- Closes one side of the hood round a robot's balancing cylinder.
- Datum: the cylinder's axis, and its pivot as zero along it.
- Two round stays, 16 thick, run along this side, 98 out from the axis, 105 above and 105 below it.
- Curved covers lie outside the stays. Their edges end 91 above and below the axis and leave an opening between them. The upper cover starts at 38, the lower one at 110.
- Inside, gas vessels reach 54 out from the axis.
- A band over the upper cover ends at 62 and comes down to 69 above the axis; an end plate stands at 296.
- On one side of the hood, the round boss that carries the pivot crosses the panel's plane. It is 66 in radius there, and the hood swings about it.
- Knocks and grinding dust; no other load.
- Two per robot, 1,600 a year.

The opening is 182 mm high and flat, so a flat sheet closes it; nothing has to be bent. It is laser cut from 2 mm DC01, which welds readily to the steel stays.

The panel lies against the inner sides of the stays, 90 mm from the axis. There it touches both along a line for welding and stays clear of the covers' edges. Its inner face is still 34 mm from the gas vessels.

It is 224 mm high, 21 mm more than the opening at top and bottom, so no straight gap leads in where the covers run. From 72 to 110 there is no lower cover, and dust can still come in under the panel. Its length is also 224 mm, from 72 to the end plate, which leaves 10 mm to the band and 6 mm to the pivot's boss. Below the band, the hood stays open between the panel and the pivot to make room for that boss. With equal sides it can't be fitted the wrong way round. The corners have a 2 mm radius.

CAD program (CadQuery, mm):

```python
"""Hood panel, drawn about its own middle, which lies 184 from the pivot.

x runs along the cylinder; z = 0 is the face on the stays, 90 from the cylinder's axis, and z points toward that axis.
"""

import cadquery as cq

HOOD_Z = 105
HOOD_SHEET = 2
HOOD_END = 296
PANEL_X = (72, HOOD_END)

result = (
    cq.Workplane("XY")
    .rect(PANEL_X[1] - PANEL_X[0], 2 * HOOD_Z + 14)
    .extrude(HOOD_SHEET)
    .edges("|Z")
    .fillet(2)
)
```
